This is the main shell of a survey drone: it stands on the chassis, guides two batteries and houses the electronics. Measure from the aircraft's centre in the arms' plane, x forward, z up.

- Chassis: flat sealing seat at z 20, with 4 mm pegs at (−104, 7) and (78, −50).
- Batteries: 166 × 50 × 90, slid in from the tail at x −124. Centres y ±38.3, fronts x 42, tops z 110. Top grooves 3.6 wide, 1.8 deep, at y ±24.3. Each pushes on a 9 × 44 plug, 6 deep, in a 2 mm rubber boot at y ±25.3, z 65.
- Top cover: sealed at z 136.
- Nose shell: ahead of x 103 above z 104, and of x 128 below z 87.
- Fan: 40 mm square, centre x 91, z 53 to 63. Its intake above must be parted from its exhaust.
- Battery lever: pivots on the tail at z 62, 1.5 N m.

Rain and dust; 100 a year.

The shell has to be a duct, a battery guide and an instrument tray at once, so I print it in PA12 powder. It stands on its foot, and the powder leaves by the open top and bottom. Walls are 2 mm.

The batteries leave 26.6 mm between them, so the spine is 26 wide. Rails 3 mm wide run in the packs' top grooves. Each plug's boot sits in a 13 × 48 pocket, whose floor takes the push.

The rear peg enters a round 4.4 mm hole. The front one enters a 6 × 4.4 slot that points at the rear peg, so a print slightly long or short still fits.

A 3.3 mm flange at the foot presses on the chassis's seal, and the rim has a groove 1 mm deep for the cover's. A 1.5 mm baffle at z 60, with an upright at x 63, parts the fan's two sides; its 42 mm opening leaves 1 mm round the fan, which a 1.5 mm foam strip stuck round the fan must fill, and rubber grommets must close the baffle's three 8 mm holes round their leads. The lever turns on an insert in a thickened tail, between end stops.

The model, in CadQuery:

```python
"""Upper frame."""

import math
import cadquery as cq

WALL = 2
CORNER_R = 6
SHELF_Z = 20
DECK_Z = 114
RIM_Z = 136
TAIL_X, BAY_X, NOSE_X, BROW_X = -124, 42, 134, 141
CHASSIS_Y = 62
DECK_Y = 55
SPINE_Y = 13
NOSE_Y = 27
DECK_R = 4
CHASSIS_PLAN = [(TAIL_X, 30), (-105, CHASSIS_Y), (97, CHASSIS_Y), (NOSE_X, NOSE_Y)]
TOWER_FOOT = [(BAY_X, 46), (73, CHASSIS_Y), *CHASSIS_PLAN[2:]]
DECK_PLAN = [(TAIL_X, 32), (-106, DECK_Y), (103, DECK_Y), (BROW_X, NOSE_Y)]
TOWER_HEAD = [(BAY_X, 44), (73, DECK_Y), *DECK_PLAN[2:]]
NOSE_SEAM = [(103, RIM_Z + 1), (103, 104), (128, 87), (128, SHELF_Z - 1), (160, SHELF_Z - 1), (160, RIM_Z + 1)]
NOSE_SCREWS = [(103, 58, 113), (128, 41, 55)]  # on the left side; the nose's ears lie ahead of these
FRAME_SCREWS = [(-104, 0), (-40, 0), (48, 37), (48, -37), (78, 43), (78, -43)]
COVER_SCREWS = [(x, s * y) for x, y in ((-104, 46), (-44, 50), (44, 50), (98, 50)) for s in (1, -1)]
SEAM_W = 0.8
FOOT_FLANGE = 3.3
FRAME_PEGS = [(-104, 7), (78, -50)]
PEG_HOLE, PEG_SLOT = 4.4, 6  # the front peg stands in a slot that points at the rear one
GASKET_W = 2
GASKET_GROOVE = 1
TOP_GASKET_INSET = 1.1
NOSE_GAP = 0.3
TAIL_VENT_Z = 33
CAMERA_D = 12
RANGER_D = 10
RANGER_PITCH = 12
GLUE = 0.2
CAMERA_L, CAMERA_FLAT, CAMERA_BOSS = 12, 1, 8  # a flat on each barrel sets the image upright
RANGER_PLAY = 0.4  # both barrels go in at once, and the glue fills the gap
SIDE_CAMERA_X, SIDE_SENSOR_Z, REAR_CAMERA_Y = 61, 127, 21
ADAPTER_SCREW = (29, 131)
LEVER_Z = 62
LEVER_TURN = 90
BUTTON_Z = 98
LUG_R, LUG_W, LUG_H, LUG_ANGLE = 8, 4, 3, 90  # the lever's stop
DETENT_R = 8.5
DETENT_ANGLE = 270
PLUNGER = (6, 7)
FLIGHT_HOLES = (104, 56)
FLIGHT_AT = (-12, 0, 120)
VISION_X = 91
VISION_HOLES = (40, 52)
SINK_BASE = 3
FAN_SIZE = 40
BAFFLE_X, BAFFLE_Z, BAFFLE_T, BAFFLE_RIM, FAN_PLAY = 63, 60, 1.5, 4, 1  # the fan draws from the nose inlets through the radio's fins, and blows through the computer's to belly and spine
BAFFLE_HOLE = 8
LEVEL_HOLE_AT = (88, 38)
UPRIGHT_HOLE_AT = (22, 124)
RADIO_X = 96
RADIO_Z = 84
INERTIAL = (26, 34, 12)
INERTIAL_X = -87
PACK_L = 166
PACK_W = 50
PACK_H = 90
GATE_X, GATE_ROOM, GATE_RELIEF = 10 - PACK_L, 6, 0.6  # the vestige of the case's gate runs in a relief of the spine
PACK_Y, PACK_Z = SPINE_Y + 0.3 + PACK_W / 2, SHELF_Z + PACK_H / 2
GUIDE_Y, GUIDE_W, GUIDE_DEPTH = 14, 3, 1.8  # the rail above each pack
CONTACT_Y = 13
CONTACT = (9, 44)
CONTACT_DEPTH = 6
BOOT_T = 2
PILOT_SMALL = 1.7
PILOT = 2.3
INSERT_D = 4
INSERT_L = 6
SIDES = (1, -1)
UP = (0, 0, 1)


def outline(points, r=0, plane="XY", offset=0):
    """A closed wire through points (u, v) or (u, v, corner radius); r rounds the other corners."""
    wire, last = cq.Workplane(plane).workplane(offset=offset), None
    for k, point in enumerate(points):
        before, here, after = (cq.Vector(p[0], p[1]) for p in (points[k - 1], point, points[(k + 1) % len(points)]))
        radius, a, b = point[2] if len(point) > 2 else r, (before - here).normalized(), (after - here).normalized()
        half = a.getAngle(b) / 2
        leg = radius / math.tan(half)
        start, end = here + a * leg, here + b * leg
        if last is None:
            wire = wire.moveTo(start.x, start.y)
        elif (start - last).Length > 1e-6:
            wire = wire.lineTo(start.x, start.y)
        if radius:
            middle = here + (a + b).normalized() * (radius / math.sin(half) - radius)
            wire = wire.threePointArc((middle.x, middle.y), (end.x, end.y))
        last = end
    return wire.close()


def rectangle(x0, x1, y0, y1):
    return [(x0, y0), (x1, y0), (x1, y1), (x0, y1)]


def centred(w, h):
    """The corners of a centred rectangle, which serve as a pattern of four holes too."""
    return rectangle(-w / 2, w / 2, -h / 2, h / 2)


def plan(half, z, inset=0):
    """The level section at z from its left half, drawn in by inset."""
    points = [cq.Vector(x, -y) for x, y in half] + [cq.Vector(x, y) for x, y in half[::-1]]
    moved = []
    for before, here, after in zip(points[-1:] + points, points, points[1:] + points[:1]):
        a, b = (cq.Vector(0, 0, 1).cross(edge).normalized() for edge in (here - before, after - here))
        corner = here + (a + b) * (inset / (1 + a.dot(b)))
        moved.append((corner.x, corner.y))
    return outline(moved, max(CORNER_R - inset, 3), offset=z)


def facing(origin, way, x_dir=None):
    """A place at origin whose Z points that way."""
    return cq.Location(cq.Plane(origin, x_dir, way))


def sides(y, z=0):
    """A place on either side of the body."""
    return [cq.Location((0, s * y, z)) for s in SIDES]


def placed(tool, places):
    """Copies of a feature, one at each place."""
    return tool.newObject([shape.moved(place) for place in places for shape in tool.vals()])


def prism(points, plane, start, end, r=0):
    """An outline in plane, extruded from start to end along its normal."""
    return outline(points, r, plane, start).extrude(end - start)


def block(x0, x1, y0, y1, z0, z1, r=0):
    return prism(rectangle(x0, x1, y0, y1), "XY", z0, z1, r)


def posts(d, spots, start, end, plane="XY"):
    """Round bosses or holes along the plane's normal."""
    return cq.Workplane(plane).workplane(offset=start).pushPoints(spots).circle(d / 2).extrude(end - start)


def shifted(spots, x, y=0):
    return [(u + x, v + y) for u, v in spots]


def band(half, inset, width, z0, z1):
    """A rim, groove or gasket that follows a plan."""
    return plan(half, z0, inset).extrude(z1 - z0).cut(plan(half, z0, inset + width).extrude(z1 - z0))


BAFFLE_SEATS = [cq.Location((LEVEL_HOLE_AT[0], s * LEVEL_HOLE_AT[1], BAFFLE_Z + BAFFLE_T)) for s in SIDES] + [facing((BAFFLE_X + BAFFLE_T, *UPRIGHT_HOLE_AT), (1, 0, 0), UP)]
SIDE_CAMERAS = [facing((x, s * DECK_Y, SIDE_SENSOR_Z), (0, s, 0)) for s in SIDES for x in (SIDE_CAMERA_X, -SIDE_CAMERA_X)] + [facing((TAIL_X, s * REAR_CAMERA_Y, SIDE_SENSOR_Z), (-1, 0, 0)) for s in SIDES]
SIDE_RANGERS = [facing((0, s * (DECK_Y - WALL), SIDE_SENSOR_Z), (0, s, 0), (1, 0, 0)) for s in SIDES] + [facing((TAIL_X + WALL, 0, SIDE_SENSOR_Z), (-1, 0, 0), (0, 1, 0))]


def camera_seat(depth, bezel=1):
    """Keyed bore for a camera, with a shoulder for the bezel."""
    r = CAMERA_D / 2 + GLUE / 2
    bore = posts(2 * r, [(0, 0)], -depth, -bezel).cut(block(r - CAMERA_FLAT, 2 * r, -2 * r, 2 * r, -depth - 1, -bezel + 1))
    return bore.union(posts(CAMERA_D + 2.4, [(0, 0)], -bezel, 3))


def footprint(inset, z0, z1):
    """Tower and spine where they stand on the chassis, drawn in by inset."""
    return (
        plan(TOWER_FOOT, z0, inset).extrude(z1 - z0)
        .union(block(TAIL_X + inset, BAY_X + 10, inset - SPINE_Y, SPINE_Y - inset, z0, z1, r=2))
    )


def foot_band(inset, width, z0, z1):
    """A flange, groove or gasket along that seam."""
    return footprint(inset, z0, z1).cut(footprint(inset + width, z0, z1))


def hull(inset=0):
    """Tower, spine and deck as one smooth body; with an inset, the room inside them."""
    past = 1 if inset else 0
    tower = cq.Solid.makeLoft([plan(TOWER_FOOT, SHELF_Z - past, inset).val(), plan(TOWER_HEAD, DECK_Z, inset).val()], True)
    return (
        plan(DECK_PLAN, DECK_Z + inset, inset).extrude(RIM_Z - DECK_Z - inset + past)
        .faces("<Z").edges().fillet(DECK_R - inset)
        .union(plan(TOWER_HEAD, DECK_Z, inset).extrude(DECK_R + 1))
        .union(cq.Workplane(obj=tower))
        .union(block(TAIL_X + inset, BAY_X + 10, -SPINE_Y + inset, SPINE_Y - inset, SHELF_Z - past, DECK_Z + inset + 1, r=3 - past))
    )


def baffle_top(width, half, z0, z1):
    """A rim, groove, gasket or rib across the body, where the baffle meets the top cover."""
    return block(BAFFLE_X - width / 2, BAFFLE_X + width / 2, -half, half, z0, z1)


def hull_room():
    """The room inside, less the rim and the flange for the gaskets, and the baffle that parts the fan's intake from its exhaust."""
    fan = centred(FAN_SIZE + 2 * FAN_PLAY, FAN_SIZE + 2 * FAN_PLAY)
    baffle = (
        block(BAFFLE_X, BROW_X, -CHASSIS_Y, CHASSIS_Y, BAFFLE_Z, BAFFLE_Z + BAFFLE_T)
        .union(block(BAFFLE_X, BAFFLE_X + BAFFLE_T, -CHASSIS_Y, CHASSIS_Y, BAFFLE_Z, RIM_Z))
        .union(baffle_top(BAFFLE_RIM, DECK_Y, RIM_Z - 2.6, RIM_Z + 1))
        .cut(prism(shifted(fan, VISION_X), "XY", BAFFLE_Z, BAFFLE_Z + BAFFLE_T, r=2 + FAN_PLAY))
        .cut(placed(posts(BAFFLE_HOLE, [(0, 0)], -BAFFLE_T, 0), BAFFLE_SEATS))
    )
    return (
        hull(WALL)
        .cut(band(DECK_PLAN, 1, 3.4, RIM_Z - 2.6, RIM_Z + 1))
        .cut(foot_band(0, FOOT_FLANGE, SHELF_Z - 2, SHELF_Z + WALL))
        .cut(baffle)
    )


def lever_sector(angle, play=0):
    """The lever's lug, or the track in which it runs and whose ends stop it."""
    half = LUG_W / 2 + play
    return outline(rectangle(LUG_R - half, LUG_R + half, -LUG_H, 0), plane="XZ").revolve(angle, (0, 0, 0), (0, 1, 0))


board_posts, radio_posts = shifted(centred(*FLIGHT_HOLES), FLIGHT_AT[0]), shifted(centred(*VISION_HOLES), RADIO_X)
contacts, boot = sides(PACK_Y - CONTACT_Y, PACK_Z), [size + 2 * BOOT_T for size in CONTACT]
(upper_x, upper_y, upper_z), (lower_x, lower_y, lower_z) = NOSE_SCREWS
rear_peg, front_peg = FRAME_PEGS

# blisters for the nose's screws
upper_blister = outline([(upper_x - 20, 0), (upper_x - 18, 4, 2), (upper_x, 4), (upper_x, 0)]).revolve(360, (0, 0, 0), (1, 0, 0))
lower_blister = outline([(lower_x - 22, 0), (lower_x - 20, 9), (lower_x - 7, 8.5, 8), (lower_x, 4.5), (lower_x, 0)]).revolve(360, (0, 0, 0), (1, 0, 0))
frame = (
    hull()
    .union(placed(upper_blister, sides(upper_y, upper_z)))
    .union(block(upper_x - 16, upper_x, -upper_y, upper_y, upper_z - 3.6, upper_z + 3.6))
    .union(placed(lower_blister, sides(lower_y, lower_z)))
)

room = (
    hull_room()
    .cut(posts(7, radio_posts, BAFFLE_Z + 1, RADIO_Z - SINK_BASE))
    .cut(placed(prism(centred(boot[0] + 2 * WALL, boot[1] + 2 * WALL), "YZ", BAY_X, BAY_X + CONTACT_DEPTH + WALL, r=3), contacts))
    .cut(placed(posts(CAMERA_D + 4, [(0, 0)], -CAMERA_BOSS, 0), SIDE_CAMERAS))
    # bridge over the spine
    .cut(prism(shifted(centred(INERTIAL[0] + 3, INERTIAL[1] + 3), INERTIAL_X), "XY", DECK_Z, DECK_Z + WALL + 3, r=3))
    .cut(placed(block(-4, 4, -SPINE_Y, SPINE_Y, SHELF_Z - 2, SHELF_Z + 12), [cq.Location((x, y, 0)) for x, y in FRAME_SCREWS[:2]]))
    .cut(placed(block(-4, 24, -5, 5, SHELF_Z - 2, SHELF_Z + 12, r=3),
                [cq.Location((x, y, 0), (0, 0, 1), 90 if y > 0 else -90) for x, y in FRAME_SCREWS[2:]]))
    .cut(posts(8, COVER_SCREWS, DECK_Z + 1, RIM_Z + 2))
    .cut(posts(7, board_posts, DECK_Z, FLIGHT_AT[2]))
    .cut(block(TAIL_X, TAIL_X + 9, -SPINE_Y, SPINE_Y, LEVER_Z - 13, LEVER_Z + 13))
    .cut(block(ADAPTER_SCREW[0] - 4, ADAPTER_SCREW[0] + 4, -DECK_Y, -DECK_Y + 9, DECK_Z, RIM_Z - 1))
)
frame = frame.cut(room).cut(prism(shifted(NOSE_SEAM, -NOSE_GAP), "XZ", -70, 70))
for x, y, z in NOSE_SCREWS:
    frame = frame.union(posts(7, [(s * y, z) for s in SIDES], x - 1, x, "YZ"))
guide = block(-112, BAY_X + 1, -GUIDE_W / 2, GUIDE_W / 2, SHELF_Z + PACK_H - GUIDE_DEPTH + 0.3, DECK_Z + 1, r=1)
frame = frame.union(placed(guide, sides(PACK_Y - GUIDE_Y)))

# grooves along the spine
for z in (SHELF_Z + 8, DECK_Z - 14):
    frame = frame.cut(placed(prism(rectangle(-78, -29, -2, 2), "XZ", -0.8, 0.8, r=1.9), sides(SPINE_Y, z)))

# seam round the lever's seat, and louvres under it
frame = frame.cut(placed(block(TAIL_X + 8, TAIL_X + 8 + SEAM_W, -0.5, 0.5, LEVER_Z - 21, LEVER_Z + 21), sides(SPINE_Y)))
for z in (SHELF_Z + 4, DECK_Z - 10):  # and the seams of the spine's side panels
    frame = frame.cut(placed(block(TAIL_X + 8, BAY_X - 1, -0.5, 0.5, z, z + SEAM_W), sides(SPINE_Y)))
for z in (LEVER_Z - 21, LEVER_Z + 21 - SEAM_W):
    frame = frame.cut(placed(block(TAIL_X + 3, TAIL_X + 8, -0.5, 0.5, z, z + SEAM_W), sides(SPINE_Y)))
for k in range(4):
    frame = frame.cut(placed(block(TAIL_X + 3, TAIL_X + 6, -0.7, 0.7, SHELF_Z + 6 + 3 * k, SHELF_Z + 7.4 + 3 * k), sides(SPINE_Y)))

frame = (
    frame
    # reliefs for the packs' gates, open to the tail
    .cut(placed(block(TAIL_X, BAY_X + GATE_X + GATE_ROOM / 2, -GATE_RELIEF, GATE_RELIEF, -GATE_ROOM / 2, GATE_ROOM / 2), sides(SPINE_Y, PACK_Z)))
    # the pocket's floor takes the push on the plug
    .cut(placed(prism(centred(*boot), "YZ", BAY_X - 1, BAY_X + CONTACT_DEPTH, r=BOOT_T), contacts))
    .cut(placed(prism(centred(CONTACT[0] - 2, CONTACT[1] - 9), "YZ", BAY_X, BAY_X + CONTACT_DEPTH + WALL, r=2), contacts))
    # its pocket gives the inertial unit the aircraft's axes
    .cut(prism(shifted(centred(INERTIAL[0] + GLUE, INERTIAL[1] + GLUE), INERTIAL_X), "XY", DECK_Z + WALL, DECK_Z + WALL + 3, r=2))
    .cut(band(DECK_PLAN, TOP_GASKET_INSET - 0.1, GASKET_W + 0.2, RIM_Z - GASKET_GROOVE, RIM_Z))
    .cut(baffle_top(GASKET_W + 0.2, DECK_Y - WALL, RIM_Z - GASKET_GROOVE, RIM_Z))
    .cut(placed(camera_seat(CAMERA_L + 0.3), SIDE_CAMERAS))
    .cut(placed(posts(RANGER_D + RANGER_PLAY, [(s * RANGER_PITCH / 2, 0) for s in SIDES], -1, 8), SIDE_RANGERS))
    # an oval dish round each pair of windows
    .cut(placed(prism(centred(RANGER_PITCH + RANGER_D + 4, RANGER_D + 4), "XY", WALL - 0.5, WALL + 1, r=RANGER_D / 2 + 1.9), SIDE_RANGERS))
)

lever = [facing((TAIL_X, 0, LEVER_Z), (-1, 0, 0), (0, 1, 0))]
detent = (DETENT_R * math.cos(math.radians(DETENT_ANGLE)), DETENT_R * math.sin(math.radians(DETENT_ANGLE)))
frame = (
    frame
    .cut(placed(posts(INSERT_D, [(0, 0)], -INSERT_L - 1.5, 0), lever))
    .cut(placed(lever_sector(LUG_ANGLE + LEVER_TURN, 0.4), lever))
    .cut(placed(posts(PLUNGER[0] + GLUE, [detent], -PLUNGER[1], 0), lever))
    .cut(posts(12.2, [(0, BUTTON_Z)], TAIL_X, TAIL_X + 4, "YZ"))
)
for k in (-1, 0, 1):
    frame = frame.cut(prism(shifted(centred(15, 3), 0, TAIL_VENT_Z + 5 * k), "YZ", TAIL_X, TAIL_X + 4, r=1.4))  # air outlets
for x, y, z in NOSE_SCREWS:
    frame = frame.cut(posts(PILOT_SMALL, [(s * y, z) for s in SIDES], x - 9, x, "YZ"))

peg_slot = cq.Plane((*front_peg, SHELF_Z), (front_peg[0] - rear_peg[0], front_peg[1] - rear_peg[1], 0), UP)
frame = (
    frame
    .cut(posts(PILOT, [ADAPTER_SCREW], DECK_Y - 10, DECK_Y, "XZ"))
    .cut(posts(PILOT, FRAME_SCREWS, SHELF_Z, SHELF_Z + 10))
    .cut(posts(PEG_HOLE, [rear_peg], SHELF_Z, SHELF_Z + 5))
    .cut(cq.Workplane(peg_slot).slot2D(PEG_SLOT, PEG_HOLE).extrude(5))
    .cut(posts(PILOT, radio_posts, RADIO_Z - 12, RADIO_Z))
    .cut(posts(PILOT_SMALL, COVER_SCREWS, RIM_Z - 9, RIM_Z))
    .cut(posts(PILOT_SMALL, board_posts, DECK_Z + 0.6, FLIGHT_AT[2]))
)

result = frame
```
